- Closes a robot's battery case and joins it to the two arms on which the battery swings.
- Datum: the centre of the face that lies on the case.
- Case: 96 x 120 mm outside, opening 84 x 114 mm, M3 threads at (±44.5, ±50).
- Arms, on the far side: each 8 mm thick and 50 mm wide, with M4 threads 10 mm deep. The four threads lie at (±16, ±22).
- Cells: the pack begins 2.1 mm from the lid, with a foam pad squeezed between.
- Leads of 6 and 2.4 mm, their plugs already fitted, leave side by side at x = 0, between y = -46 and the edge.
- Loads: 1.8 kg of case and cells, and 7 N m about the y direction when the drive stalls.
- Order of work: the arms go on first, then the case is closed.
- 5 a year.

This plate is a cover and a structural joint at once. The stall moment goes through four screws in two rows 32 mm apart: 7 N m / (2 x 32 mm) = 109 N on each. A flat 6061 plate of 4.76 mm takes that with the arms behind it, and laser cutting gives the whole outline.

The plate matches the case at 96 x 120 mm. The arms' screws enter from the cell side, where only 2.1 mm is free, so their holes are countersunk. The heads end flush, and about half the thickness stays below the cone.

The case's four screws go in from the arms' side through plain 3.4 mm holes. The battery can thus be opened with the arms in place.

The leads leave by a notch 11 mm wide and 14 mm deep. It is open at the edge, so they are laid in with their plugs on. A closed hole would have to be as large as the plug.

The part in build123d (millimetres):

```python
"""Battery lid."""

from build123d import *

THICK_PLATE = 4.76
CLEARANCE = {2: 2.2, 3: 3.4, 4: 4.5}
COUNTERSINK = {2: 4.48, 3: 6.72, 4: 8.96}  # ISO 10642


def mirrored(*points):
    """The points, and their mirror images in both axes."""
    return sorted({(x * i, y * j) for x, y in points for i in (1, -1) for j in (1, -1)})


LID_THICK = THICK_PLATE
BATTERY_WIDTH = 96
BATTERY_LENGTH = 120
BATTERY_SCREWS = mirrored((44.5, 50))
LID_NOTCH = (11, 14)
CRADLE_THICK = 8
CRADLE_Y = 18
CRADLE_SCREWS = (-16, 16)
CRADLE_MIDDLE = CRADLE_Y + CRADLE_THICK / 2
DOWN = (Align.CENTER, Align.CENTER, Align.MAX)
CRADLE_HOLES = [(x, side * CRADLE_MIDDLE) for x in CRADLE_SCREWS for side in (-1, 1)]

with BuildPart() as lid:
    Box(BATTERY_WIDTH, BATTERY_LENGTH, LID_THICK, align=DOWN)
    with Locations(*CRADLE_HOLES):
        CounterSinkHole(CLEARANCE[4] / 2, COUNTERSINK[4] / 2, counter_sink_angle=90)
    with Locations(*BATTERY_SCREWS):
        Hole(CLEARANCE[3] / 2)
    with BuildSketch(), Locations((0, -BATTERY_LENGTH / 2)):  # the pack's leads come out here
        SlotOverall(2 * LID_NOTCH[1], LID_NOTCH[0], rotation=90)
    extrude(amount=-LID_THICK, mode=Mode.SUBTRACT)

result = lid.part
```
